For transport, the front left arm of a spraying drone folds back over the rear left hinge, and this holder keeps it there. Take the rear hinge pin's axis and the flat top of its fork as datum, x outboard and y aft. The fork offers M4 threads at (−55, −10.4), (−35, −10.4) and (−70.2, 46.3). The folded tube, 50 mm in diameter, runs fore and aft at x 34, 35 mm above the fork, and swings in from outboard.

It should snap in by hand between two bought rubber pads, 10 mm across and 3 mm high. The pin's head, 17 mm across and 3.5 mm high, must stay free. With the arms open, blades sweep a circle of 520 mm radius centred at (455, 336), and 20 mm of clearance is wanted. Road bumps push the tube sideways with about 130 N. 200 a year, outdoors.

Jaws straight above the two forward screws would leave only about 6 mm to the blades' circle. I crank the holder forward by 28 mm, which leaves 25 mm. That makes a shape bent in two planes, and at 200 a year printing it in PA12 powder costs no tool and needs no joints.

The fork of the holder opens outboard. Its pads leave a 48.6 mm mouth, so the 50 mm tube has to squeeze past them. That keeps it in at rest, but not against 130 N outboard: spreading the jaws by 1.4 mm presses each pad with some 80 N, and at a wet friction of 0.3 the two hold only about 50 N. For the road I therefore add a 25 mm webbing strap, buckled round this tube and its twin on the right, just aft of the jaws. Its lower run comes up between tube and holder, and both runs cross over the battery. The arms can't open until it is off. The jaws are 15 mm thick. Under the bridge to them I leave 4.5 mm, which clears the pin's head by 1 mm.

A foot 14 mm high spreads over all three screws; the third, well aft, resists twisting. The strap hands one tube's outboard push to the other tube's holder, which the same bump already loads inboard with 130 N, so a holder bears up to 260 N. Where the foot meets the bridge, 260 N acting some 28 mm higher gives 7.3 N m. The crank's 28 mm adds as much again about the upright axis. On a section of at least 15 × 14 mm the two make some 30 MPa, two thirds of what PA12 bears. Small pockets line both faces of the jaws.

CAD program (CadQuery, mm):

```python
"""Left upper arm holder. Stands on three screws on a rear fork and keeps the folded front arm; it is cranked forward, past the hinge pin's head.
On the road, a 25 mm webbing strap round this tube and its twin keeps both in their jaws.
Drawn in the aircraft's coordinates: the rear hinge pin's axis is at x 266, y 218, and the fork's flat top at z 413."""

import math
import cadquery as cq

SIDES = (1, -1)  # left, right
FRONT, REAR = -1, 1
CLEAR = {3: 3.4, 4: 4.5, 5: 5.5, 6: 6.6}  # ISO 273 medium


def polar(r, degrees):
    return r * math.cos(math.radians(degrees)), r * math.sin(math.radians(degrees))


PIN_X = 266
PIN_Y = {FRONT: -248, REAR: 218}
ARM_Z = {FRONT: 448, REAR: 386}
PIN_V = 34
TUBE_D = 50
FORK_H = 54
MAST_AT, MAST_EAR_R, MAST_EARS = (-81, 13), 35, (72, -42)
MAST_SCREWS = [(MAST_AT[0] + x, MAST_AT[1] + y) for x, y in (polar(MAST_EAR_R, a) for a in MAST_EARS)]
HOLDER_PITCH = 20
HOLDER_SCREWS = [MAST_SCREWS[1], (MAST_SCREWS[1][0] + HOLDER_PITCH, MAST_SCREWS[1][1])]
HOLDER_T = 15
HOLDER_OUT = 33
HOLDER_FOOT = 14
HOLDER_LEAD = 28  # the upper holders' jaws stand so far forward of their feet, 25 mm clear of the rear rotors
PAD_SEAT = 27.3
ARM_X = PIN_X + PIN_V


def outline(workplane, points):
    """A closed wire through (x, y) corners, from a sharp one; a third number rounds that corner."""
    last = cq.Vector(*points[0][:2])
    wire = workplane.moveTo(last.x, last.y)
    for k, p in enumerate(points[1:], 1):
        here, before, after = (cq.Vector(*q[:2]) for q in (p, points[k - 1], points[(k + 1) % len(points)]))
        r = p[2] if len(p) > 2 else 0
        start = end = middle = here
        if r:
            a, b = (before - here).normalized(), (after - here).normalized()
            half = a.getAngle(b) / 2
            start, end = here + a * (r / math.tan(half)), here + b * (r / math.tan(half))
            middle = here + (a + b).normalized() * (r * (1 / math.sin(half) - 1))
        if (start - last).Length > 1e-6:
            wire = wire.lineTo(start.x, start.y)
        if r:
            wire = wire.threePointArc((middle.x, middle.y), (end.x, end.y))
        last = end
    return wire.close()


def shifted(points, x, y):
    return [(x + a, y + b) for a, b in points]


def holder_jaws(x, z):
    """The fork round a folded tube at (x, z), from the lower jaw's tip round to the upper one's; a pad sits in each jaw."""
    r = TUBE_D / 2 + 0.1
    jaw = [(x + 18, HOLDER_OUT, 1), (x + 18, PAD_SEAT + 1), (x + 15, PAD_SEAT), (x + 4, PAD_SEAT), (x + 1.5, r), (x - r, r, r)]
    return [(p[0], z - p[1], *p[2:]) for p in jaw] + [(p[0], z + p[1], *p[2:]) for p in reversed(jaw)]


UPPER_HOLDER_Z = ARM_Z[REAR] + FORK_H / 2
UPPER_HOLDER_SCREWS = shifted([*HOLDER_SCREWS, MAST_SCREWS[0]], PIN_X, PIN_Y[REAR])
UPPER_JAW_Y = UPPER_HOLDER_SCREWS[0][1] - HOLDER_LEAD
HOLDER_POCKETS = (29.4, (98, 116, 134, 152), (7, 3.6), 4)  # radius, angles, size, depth

z, foot, t = ARM_Z[FRONT], UPPER_HOLDER_Z, HOLDER_T / 2
(heel, y), _, tail = UPPER_HOLDER_SCREWS
radius, angles, pocket, depth = HOLDER_POCKETS

side = outline(
    cq.Workplane("XZ", origin=(0, y + t, 0)),
    [(heel - 7, foot), (252, foot), (256, foot + 4.5), (277, foot + 4.5), (281, z - HOLDER_OUT), *holder_jaws(ARM_X, z), (278, z + HOLDER_OUT, 25),
     (240, foot + HOLDER_FOOT, 3), (heel - 7, foot + HOLDER_FOOT)],
).extrude(HOLDER_LEAD + HOLDER_T)

base = cq.Workplane("XY", origin=(0, 0, foot))
plan = outline(
    base,
    [(heel - 7, y - t), (232, y - t, 6), (260, UPPER_JAW_Y - t, 10), (330, UPPER_JAW_Y - t), (330, UPPER_JAW_Y + t), (272, UPPER_JAW_Y + t, 6), (244, y + t, 10),
     (heel - 7, y + t)],
).extrude(z + HOLDER_OUT - foot)

ear = (
    base.moveTo((heel + tail[0]) / 2, (y + tail[1]) / 2)
    .slot2D(math.dist((heel, y), tail) + 11, 11, math.degrees(math.atan2(tail[1] - y, tail[0] - heel)))
    .extrude(HOLDER_FOOT)
)
holder = side.intersect(plan).union(ear)

for s in SIDES:
    holder = holder.cut(
        cq.Workplane("XZ", origin=(ARM_X, UPPER_JAW_Y - s * t + depth, z))
        .polarArray(radius, angles[0], angles[-1] - angles[0], len(angles))
        .rect(pocket[1], pocket[0])
        .extrude(2 * depth)
        .edges("|Y")
        .fillet(0.8)
    )

holder = holder.cut(base.pushPoints(UPPER_HOLDER_SCREWS).circle(CLEAR[4] / 2).extrude(HOLDER_FOOT))

result = holder
```
